- Housing of an air actuator hung under a PTFE liquid header; 400 a year.
- Datum: header face above the diaphragm's rim. Depths run downward, millimetres.
- Header: 44 bore, ending at 21.5. A ring nut with a 45 hole comes over the free end and clamps a 53 × 3 collar there. Two 2 mm pins, 49 apart, stop rotation.
- Diaphragm: rim 2 thick, web 34 across, needing backing when open. Its 21 disc moves down 4.
- Piston: 36 bore, seal at 50 when shut, travel 4. It enters from below; its loose O-ring measures 36.5. Rod 11.8, seal at 30.
- End cap: 44 across, M41 × 1, seated at 81.5.
- M5 fittings with 3.5 studs: pilot at 44 (back and left), exhaust at 72 (back).
- Air to 5.5 bar, liquid 4.1 bar.
- Diaphragm leaks must drain out visibly, not into the nut.

All of this sits behind the diaphragm, so 6061-T6 is allowed. It is turned, cross-drilled and anodised.

- The nose is 43.8 mm and fits the header bore. The collar lands on the header, so the nut cannot crush the diaphragm's rim.
- A 17° shelf backs the open web. Behind it a vented room has a gutter in its floor, and a 2.5 mm drain runs down to an open port at 33 mm. A groove and a 2 mm hole lead rim leaks into the same room, and an O-ring groove at 10 mm keeps them out of the nut.
- The piston runs in a 36 mm bore. Below 59 mm it widens to 36.8 mm, so the loose 36.5 mm O-ring passes the exhaust port uncut.
- Spot faces leave 3.5 mm of wall at the pilot ports, so the studs end flush with the bore.
- Air and the liquid on the open diaphragm can load the end cap with about 0.55 × 905 + 0.41 × 594 = 741 N. The thread relief has 156 mm² of section, so 4.8 MPa.

The model, in OpenSCAD:

```openscad
// Supply cylinder, drawn upside down: z is the depth below the header face that the diaphragm's rim lies against.

$fn = 96;
eps = 0.01;

AIR_PORT = 5;
PITCH = 0.8;  // metric coarse
PLAY = 0.2;
EDGE = 0.5;
BOSS_H = 13;
FACE_CORD_GROOVE = [1.5, 2.7];  // depth, width

// supply valve
cap_d = 44;
cap_z = 81.5;
rim = 44;
chamber = 34;
disc = 21;
rod = 12;
bore = 36;
floor = 40.5;
mouth = 59;
thread = 41;
spigot = 9;

SUPPLY_LEVEL = 8.5;
RIM_T = 2;
ROOT_R = 0.8;
SHELF_Z = 0.6;
SHELF_LAND = 1;
SHELF_ANGLE = 17;
FINE = 1;
RELIEF = 2;
DRY_H = 10.5;  // vented room round the rod, behind the diaphragm
COLLAR_D = 53;  // the ring nut clamps it on the boss
COLLAR_Z = SUPPLY_LEVEL + BOSS_H;
COLLAR_T = 3;
KEY_D = 2;
KEY_CIRCLE = 49;
NOSE_SEAL = FACE_CORD_GROOVE;  // keeps a leak out of the nut
NOSE_SEAL_Z = 10;
VENT_D = 2;  // lead a leak at the rim into the dry room
VENT_Z = 5;
VENT_GROOVE = [1, 3];  // depth, width
GUTTER_W = 3;  // the dry room drains downhill to an open leak port
GUTTER_H = 2;
DRAIN_D = 2.5;
LEAK_Z = 33;
PILOT_Z = 44;
EXHAUST_Z = 72;
SPOT_D = 9;
SPOT_DEPTH = 0.5;
PORT_DEPTH = 5.5;
GUTTER_R = (disc - GUTTER_W) / 2 + EDGE;  // under the disc's edge, which sheds the drips

// A solid of revolution about z from [diameter, z] corners.
module turned(profile) {
    rotate_extrude()
        polygon([for (p = profile) [p[0] / 2, p[1]]]);
}

function drill_point(d) = d / 2 / tan(59);

module drilled(d, depth) {
    turned([[0, eps], [d, eps], [d, -depth], [0, -depth - drill_point(d)]]);
}

function seal_groove(d, z, seal) =
    let (root = d - 2 * seal[0], half = seal[1] / 2)
    [[d - PLAY, z - half], [root, z - half], [root, z + half], [d - PLAY, z + half]];

// Outline of the thread that takes a cap.
root = thread - 1.6 * FINE;
end = cap_z + spigot;
spigot_profile = [
    [root, cap_z], [root, cap_z + RELIEF], [thread, cap_z + RELIEF],
    [thread, end - 0.7 * FINE], [thread - 1.4 * FINE, end]
];

// Piston bore and rod guide, each with a lead-in; the wider mouth lets the O-ring pass the exhaust port uncut.
wide = bore + 0.8;
air_bore = [
    [wide, end], [wide, mouth], [bore, mouth - 1.6], [bore, floor],
    [rod + 1, floor], [rod, floor - 1], [rod, DRY_H]
];

gutter = [
    [2 * GUTTER_R - GUTTER_W, DRY_H],
    [2 * GUTTER_R - GUTTER_W, DRY_H + GUTTER_H],
    [2 * GUTTER_R + GUTTER_W, DRY_H + GUTTER_H]
];

// From the gutter, round the shelf, to the face that clamps the rim.
room = disc + 2 * EDGE;
land = chamber - 2 * SHELF_LAND;
dry_room = [
    [room, SHELF_Z + (land - room) / 2 * tan(SHELF_ANGLE)], [land, SHELF_Z],
    [chamber, SHELF_Z], [chamber + 2 * ROOT_R - PLAY, RIM_T]
];

CYLINDER_NOSE = concat(
    [[rim - PLAY, RIM_T]],
    seal_groove(rim, VENT_Z, VENT_GROOVE),
    seal_groove(rim, NOSE_SEAL_Z, NOSE_SEAL),
    [[rim - PLAY, COLLAR_Z], [COLLAR_D, COLLAR_Z]]
);
CYLINDER_BARREL = concat(
    [[COLLAR_D, COLLAR_Z + COLLAR_T], [cap_d, COLLAR_Z + COLLAR_T], [cap_d, cap_z]],
    spigot_profile
);

// Places children on a spot face, with z pointing out of the barrel.
module at_port(turn, z) {
    rotate([0, 0, turn])
        translate([0, SPOT_DEPTH - cap_d / 2, z])
            rotate([90, 0, 0])
                children();
}

module air_port() {
    cylinder(d = SPOT_D, h = 2 * SPOT_DEPTH);
    translate([0, 0, -PORT_DEPTH])
        cylinder(d = AIR_PORT, h = PORT_DEPTH + eps);
}

difference() {
    turned(concat(CYLINDER_NOSE, CYLINDER_BARREL, air_bore, gutter, dry_room));

    for (p = [[0, PILOT_Z], [0, EXHAUST_Z], [-90, PILOT_Z], [90, LEAK_Z]])
        at_port(p[0], p[1])
            air_port();

    // vent
    translate([0, 0, VENT_Z + VENT_D / 2])
        rotate([90, 0, 0])
            cylinder(d = VENT_D, h = rim);

    // drain from the gutter to the leak port
    translate([GUTTER_R, 0, 0])
        cylinder(d = DRAIN_D, h = LEAK_Z);
    at_port(90, LEAK_Z)
        drilled(AIR_PORT - PITCH, cap_d / 2 - GUTTER_R);

    // key holes through the collar
    for (side = [-1, 1])
        translate([0, side * KEY_CIRCLE / 2, COLLAR_Z - 1])
            cylinder(d = KEY_D, h = COLLAR_T + 2);
}
```
